- A sprung gate that keeps a stored drill rod from rolling out of its end cup, yet lets an arm push the rod past it, out and in.
- Datum: the cup's middle, with x pointing the way the rod leaves.
- The rod's end is 63 mm thick and rests at (85, 0).
- Pivot pin: 20 mm, at (−90, −115).
- A coil spring, 26 mm inside, presses in +y with 590 N at (80, −150).
- The cup's ring, 123 mm in outer radius, is there to stop the gate. It is open from −31° to 17°, measured from x, to let the rod out.
- The rod weighs 35 kg. Two gates, one at each end, must hold at least 1.5 times that.
- At the other end the rod is 45 mm thick and the ring's outer radius 114 mm, with its opening from −35° to 13°. Pivot and spring sit 5.8 mm less in x and 6.9 mm more in y there.
- Steel rubs on steel, in grit. 80 a year.

The gate is a lever with a nose in the rod's way. The spring gives 590 N × 170 mm = 100 N m about the pivot.

The nose's inner flank rises at 40°, 1.5 mm clear of the rod. To lift the gate, a rod must press on this flank with 100 / 0.208 = 480 N, which takes 310 N along x. Two gates hold 620 N, 1.8 times the rod's weight. The outer slope is only 25°, so a returning rod needs about 240 N at each gate to start it, without friction. A friction of 0.2 makes that about 430 N, and the push grows as the gate gives way and compresses the spring.

A heel rests on the cup's ring and sets the shut position, so the spring never presses the nose on the rod. A tongue, 22 mm wide, stands in the spring's end and keeps it in place.

Rods scrape over the nose at every change. I therefore cut the whole gate by laser from 12 mm wear steel of 450 HB, which needs no hardening afterwards. One shape serves both ends, because the ring and pivot shift together.

CAD program (CadQuery, mm):

```python
"""Rod gate."""

from math import cos, radians, sin

import cadquery as cq

PLAY = 0.3


def polar(radius, angle, centre=(0, 0)):
    return centre[0] + radius * cos(radians(angle)), centre[1] + radius * sin(radians(angle))


CLAMP_RAM_PIN = 20
SOCKET_D = 63
THREAD_D = 45
SLOT_R = 85
CUP_WALL = 4
CUP_PLAY = 2.5
ROD_END_R = (THREAD_D / 2, SOCKET_D / 2)  # in the front and in the rear cup
CUP_R = [SLOT_R + r + CUP_PLAY + CUP_WALL for r in ROD_END_R]
GATE_T = 12
GATE_PIVOT = (-90, -115)
GATE_PLAY = 1.5
GATE_FLANK, GATE_FLANK_L, GATE_RAMP, GATE_RAMP_L = 40, 15, 25, 58  # the nose's inner and outer slope
GATE_BOSS_D = 36
SPRING_AT = (80, -150)
TONGUE_W = 22
TONGUE_L = 12


def outline(*points):
    """A wire through corners (x, y) or (x, y, radius)."""
    face = cq.Face.makeFromWires(cq.Wire.makePolygon([cq.Vector(*p[:2]) for p in points], close=True))
    for p in points:
        if len(p) > 2:
            corner = cq.Vector(*p[:2])
            vertex = min(face.Vertices(), key=lambda v: (v.Center() - corner).Length)
            face = face.fillet2D(p[2], [vertex])
    return face.outerWire()


def tongue(x, y, way):
    """The corners of a tongue that stands in a spring's end."""
    return [(x - TONGUE_W / 2, y), (x - TONGUE_W / 2, y + way * TONGUE_L, 4), (x + TONGUE_W / 2, y + way * TONGUE_L, 4), (x + TONGUE_W / 2, y)]


def make_rod_gate():
    """Its origin is the rear cup's middle. Its heel rests on the cup's ring."""
    touch = polar(ROD_END_R[1] + GATE_PLAY, GATE_FLANK - 90, (SLOT_R, 0))
    nose, (x, y) = polar(GATE_FLANK_L, GATE_FLANK, touch), SPRING_AT
    heel = [polar(s * 12, GATE_FLANK, polar(CUP_R[1], GATE_FLANK - 90)) for s in (-1, 1)]
    profile = outline((*polar(-3, GATE_FLANK, touch), 1), (*nose, 4), (*polar(GATE_RAMP_L, -GATE_RAMP, nose), 4), (x + 26, y, 5), *tongue(x, y, -1)[::-1], (x - 26, y),
                      (-15, -168, 120), polar(18, 240, GATE_PIVOT), polar(16, 60, GATE_PIVOT), (-45, -126, 100), (30, -133, 100), *heel, (126, -58, 20), (124, -40, 8))
    return (
        cq.Workplane("XY")
        .add(profile)
        .toPending()
        .extrude(GATE_T)
        .moveTo(*GATE_PIVOT)
        .circle(GATE_BOSS_D / 2 + 1)
        .extrude(GATE_T)
        .moveTo(*GATE_PIVOT)
        .circle((CLAMP_RAM_PIN + PLAY) / 2)
        .cutBlind(GATE_T)
    )


result = make_rod_gate()
```
